The body of a boring head guides the tool slide and houses its setting screw. Heights are from the rear face, where a 34.98 mm spigot, 11 mm long, enters and four M8 screws on a 60 mm circle reach 14 mm in. The slide bears at 54 mm; its 60 degree dovetail has a 29.98 mm neck, is 10.9 mm deep, and travels from 0.5 mm past centre to 28 mm out. Under it hangs a nut 20 mm long and 19.6 mm wide, reaching down to 17 mm, which must stop at both ends of travel. The M10 screw's axis is at 25 mm; its M25×1 ring nut, 8 mm long with a 23.6 mm skirt, seats 27.9 mm from the head's axis, behind a 27.6 mm dial whose rim ends at 39.5 mm. The fitter must take up play, and the operator lock the slide, with M8×14 dog-point screws from one side. The tip, 106 mm in front of the slide's seat, takes 250 N, among coolant and chips. With the slide full out, the tool turns inside a 140 mm circle. Build rate: 2,000 a year.

I choose 42CrMo4, turned to 84 mm, milled, hardened, ground on the ways and blackened.

- **Play and lock:** a slit 1.5 mm wide and 13 mm deep behind one flank frees a lip, 2.15 mm thick at its root. Three screws cross the slit 5 mm below the front face and bend the lip onto the slide, so no loose gib is needed.
- **Ways:** dovetail and slit run out at both ends for cutter and wheel. Gun-drilled 2 mm reliefs clear the corners.
- **Nut:** a closed channel, 20 mm wide, runs from 38 mm on one side of the axis to 10.5 mm on the other. Its ends are the stops. The outer wall is 3.5 mm thick at its thinnest, and 4 mm of floor remains above the 12 mm deep register.
- **Screw:** the stepped bore has a flat floor for the ring nut's skirt. A 28 mm recess lets the dial's rim lie flush with a flat that carries the index line.

CAD program (OpenSCAD, mm):

```openscad
// Body.

$fn = 96;
eps = 0.01;

EDGE = 1;
BREAK = 0.5;
PITCH = [[3, 0.5], [4, 0.7], [6, 1], [8, 1.25], [10, 0.5], [12, 1.75], [16, 2], [25, 1]];
CORE = [[3, 2.5], [4, 3.3], [6, 5], [8, 6.8], [10, 9.5], [12, 10.2], [16, 14], [25, 24]];  // tap drills
RUN_OUT = 3;  // pitches of core hole under a blind thread
SPIGOT_D = 35;
REGISTER_DEPTH = 12;
BOLT_M = 8;
BOLT_CIRCLE = 60;
BOLT_DEPTH = 17;
BODY_D = 84;
BODY_H = 54;
BEVEL = 6;
// dovetail; the land blunts its sharp corners
WAY_NECK = 30;
WAY_H = 11;
WAY_ANGLE = 60;
WAY_LAND = 0.8;
WAY_FLARE = 1 / tan(WAY_ANGLE);
WAY_FLOOR = BODY_H - WAY_H;
// run-outs for the wheel, drilled round
WAY_CORNER = WAY_NECK / 2 + WAY_H * WAY_FLARE;
WAY_RELIEF_D = 2;
// chip groove in the floor; it ends short of the channel
GROOVE_W = 14;
GROOVE_H = 0.8;
GROOVE_X = 28;
// the gib and lock screws cross this slit and bend the lip onto the slide
SLIT_Y = -24.5;
SLIT_W = 1.5;
SLIT_H = 13;
GIB_M = 8;
GIB_XS = [-15, 0, 15];
GIB_Z = BODY_H - 5;
GIB_THREAD_Y = SLIT_Y - 2;
// dial flat, its foot, and the lead screw's axis
FLAT_X = 39.5;
FLAT_Z = 6.5;
SCREW_Z = 25;
INDEX_ANGLE = 35;
INDEX_R = 22;
INDEX_DEPTH = 0.2;
STROKE = 28;
OVERRUN = 0.5;  // past centre, for an undersize trial cut
DIAL_RIM = 3;
DIAL_RECESS_D = 28;
DIAL_RECESS_L = DIAL_RIM + 0.6;
RING_M = 25;
RING_L = 8;
RING_TAP_L = 6.4;
RING_X = FLAT_X - DIAL_RECESS_L - RING_L;
LEAD_HOLE_D = 11;
NUT_L = 20;
NUT_FOOT = 8;
// the slide covers the channel at every offset
CHANNEL_W = 20;
CHANNEL_R = 4.5;
CHANNEL_Z = SCREW_Z - NUT_FOOT - 1;
// its ends stop the nut
CHANNEL_X0 = -NUT_L / 2 - STROKE;
CHANNEL_X1 = NUT_L / 2 + OVERRUN;

rim = BODY_D / 2;
neck = WAY_NECK / 2;

function both_sides(corners) =
    concat(corners, [for (i = [len(corners) - 1 : -1 : 0]) [-corners[i][0], corners[i][1]]]);

// Extrudes a YZ profile both ways along X.
module along_x(length) {
    rotate([90, 0, 90]) linear_extrude(length, center = true) children();
}

// A bore down from the XY plane.
module hole(diameter, depth) {
    translate([0, 0, -depth]) cylinder(d = diameter, h = depth + eps);
}

module blind_thread(size, depth) {
    hole(size, depth);
    hole(lookup(size, CORE), depth + RUN_OUT * lookup(size, PITCH));
}

// A bore with a chamfered mouth.
module seat(diameter, depth) {
    hole(diameter, depth);
    translate([0, 0, -BREAK])
        cylinder(r1 = diameter / 2, r2 = diameter / 2 + BREAK + eps, h = BREAK + eps);
}

// A 90 degree groove along X, with its root below the XY plane.
module engraved_line(length, depth) {
    rotate([90, 0, 90]) linear_extrude(length)
        polygon([[0, -depth], [0.3, 0.3 - depth], [-0.3, 0.3 - depth]]);
}

module blank() {
    rotate_extrude($fn = 192)
        polygon([[0, 0], [rim - EDGE, 0], [rim, EDGE],
                 [rim, BODY_H - EDGE], [rim - EDGE, BODY_H], [0, BODY_H]]);
}

difference() {
    blank();

    // Bevels down from the slide's flats
    for (side = [0, 1]) mirror([0, side, 0])
        along_x(2 * rim)
            polygon([[rim - BEVEL - eps, BODY_H + eps], [rim + 1, BODY_H + eps],
                     [rim + 1, BODY_H - BEVEL - 1]]);

    // Dovetail with its corner reliefs, the round-bottomed slit that frees the gib lip, and the chip groove
    along_x(2 * BODY_D) {
        polygon(both_sides([[WAY_CORNER, WAY_FLOOR],
                            [neck + WAY_LAND, BODY_H - WAY_LAND / WAY_FLARE],
                            [neck + WAY_LAND, BODY_H + eps]]));
        for (corner = both_sides([[WAY_CORNER, WAY_FLOOR]]))
            translate(corner) circle(d = WAY_RELIEF_D);
        hull()
            for (z = [BODY_H - SLIT_H + SLIT_W / 2, BODY_H + SLIT_W])
                translate([SLIT_Y - SLIT_W / 2, z]) circle(d = SLIT_W);
    }
    translate([0, 0, WAY_FLOOR - GROOVE_H]) linear_extrude(GROOVE_H + eps)
        hull()
            for (x = [GROOVE_X, rim])
                translate([x, 0]) circle(d = GROOVE_W);
    for (x = GIB_XS)
        translate([x, -rim, GIB_Z]) rotate([90, 0, 0]) {
            hole(GIB_M, rim + GIB_THREAD_Y);
            hole(lookup(GIB_M, CORE), rim + SLIT_Y - SLIT_W / 2);
        }

    // Channel for the nut
    translate([(CHANNEL_X0 + CHANNEL_X1) / 2, 0, CHANNEL_Z]) linear_extrude(BODY_H)
        offset(r = CHANNEL_R)
            square([CHANNEL_X1 - CHANNEL_X0 - 2 * CHANNEL_R, CHANNEL_W - 2 * CHANNEL_R], center = true);

    // Dial flat with its index line, and the lead screw's stepped bore
    rotate([90, 0, 0]) linear_extrude(2 * rim, center = true)
        polygon([[FLAT_X, FLAT_Z], [FLAT_X + FLAT_Z, 0],
                 [FLAT_X + FLAT_Z, BODY_H + eps], [FLAT_X, BODY_H + eps]]);
    translate([FLAT_X, 0, SCREW_Z]) rotate([0, 90, 0]) {
        rotate([0, 0, -INDEX_ANGLE]) engraved_line(INDEX_R, INDEX_DEPTH);
        hole(DIAL_RECESS_D, DIAL_RECESS_L);
        hole(RING_M, DIAL_RECESS_L + RING_TAP_L);
        hole(lookup(RING_M, CORE), FLAT_X - RING_X);
        hole(LEAD_HOLE_D, FLAT_X);
    }

    // Rear face: register and mounting threads
    rotate([180, 0, 0]) {
        seat(SPIGOT_D, REGISTER_DEPTH);
        for (angle = [45 : 90 : 315])
            rotate([0, 0, angle]) translate([BOLT_CIRCLE / 2, 0, 0])
                blind_thread(BOLT_M, BOLT_DEPTH);
    }
}
```
